A truck's drive wheel is steered by a small gear motor standing beside it. We need the large gear that turns with the wheel.

- It lies between the gearbox's top flange and a bearing ring, whose faces are 32 mm apart.
- A round 120 mm spigot on the gearbox centres it.
- Six M10 screws on a 180 mm circle pass through it into the gearbox.
- The motor's axis is 200 mm from the steering axis. It gives 65 N m steadily and 160 N m at peak, on a 25 mm keyed shaft.
- The wheel needs 250 N m steadily and 600 N m at peak, over 180 degrees.
- Steering reverses all day. The gear runs open, in floor dust.
- 150 a year.

The motor's 65 N m must become 250 N m, so the ratio has to be at least 3.85. I take 4:1. With 200 mm between the axes this gives pitch circles of 320 and 80 mm, and at module 4 that is 80 teeth here and 20 on the pinion, which leaves ample metal round a 25 mm shaft.

At peak the teeth carry 600 N m / 0.16 m = 3.75 kN. Over the full 32 mm width that bends them with about 70 MPa, so strength is easy and wear decides. I choose 42CrMo4 and harden the teeth by induction after hobbing, because dust gets in and the teeth near straight ahead do most of the work.

The blank is turned, with a 120 mm bore that fits the spigot, and six 11 mm holes let the screws through. The teeth are cut 0.25 mm thinner than half the pitch, so a small error in the axes does not jam them.

The model, in CadQuery:

```python
"""Ring gear."""

import math
import cadquery as cq

SIDES = (-1, 1)
CLEAR = {4: 4.5, 5: 5.5, 6: 6.6, 8: 9, 10: 11, 12: 13.5, 16: 17.5, 20: 22}
LEAD_IN = 0.8
MODULE = 4
RING_TEETH = 80
GEAR_W = 32
BACKLASH = 0.25
GEAR_BORE = 120
GEAR_BOLT_R = 90


def gear_teeth(teeth):
    """Involute teeth of 20 degrees, one of them on +x, with the root that the hob leaves."""
    pitch_r, pressure = MODULE * teeth / 2, math.radians(20)
    base_r, tip_r, root_r = pitch_r * math.cos(pressure), pitch_r + MODULE, pitch_r - 1.25 * MODULE
    involute = lambda r: math.sqrt(max((r / base_r) ** 2 - 1, 0)) - math.acos(min(base_r / r, 1))
    half = lambda r: (math.pi * MODULE / 2 - BACKLASH) / (2 * pitch_r) + involute(pitch_r) - involute(r)
    polar = lambda r, turn: (r * math.cos(turn), r * math.sin(turn))
    form_r, step = max(base_r, root_r + 0.4 * MODULE), math.tau / teeth
    radii, foot = [form_r + (tip_r - form_r) * k / 4 for k in range(5)], half(form_r) + 0.36 * MODULE / root_r

    profile = cq.Workplane("XY").moveTo(*polar(root_r, -foot))
    for centre in (step * k for k in range(teeth)):
        flanks, roots = [], []
        for side in SIDES:
            flanks.append([polar(r, centre + side * half(r)) for r in radii])
            knees = [
                polar(root_r + up * MODULE, centre + side * (half(form_r) + out * MODULE / root_r))
                for up, out in ((0.3, 0.04), (0.1, 0.14))
            ]
            roots.append([flanks[-1][0], *knees, polar(root_r, centre + side * foot)])
        profile = (
            profile
            .spline(roots[0][-2::-1], includeCurrent=True)
            .spline(flanks[0][1:], includeCurrent=True)
            .threePointArc(polar(tip_r, centre), flanks[1][-1])
            .spline(flanks[1][-2::-1], includeCurrent=True)
            .spline(roots[1][1:], includeCurrent=True)
            .threePointArc(polar(root_r, centre + step / 2), polar(root_r, centre + step - foot))
        )
    return profile.close()


result = (
    gear_teeth(RING_TEETH)
    .extrude(GEAR_W)
    .faces(">Z").workplane(origin=(0, 0, GEAR_W))
    .hole(GEAR_BORE)
    .faces(">Z").edges(cq.selectors.RadiusNthSelector(0))
    .chamfer(LEAD_IN)
    .faces(">Z").workplane(origin=(0, 0, GEAR_W))
    .polarArray(GEAR_BOLT_R, 0, 360, 6)
    .hole(CLEAR[10])
)
```
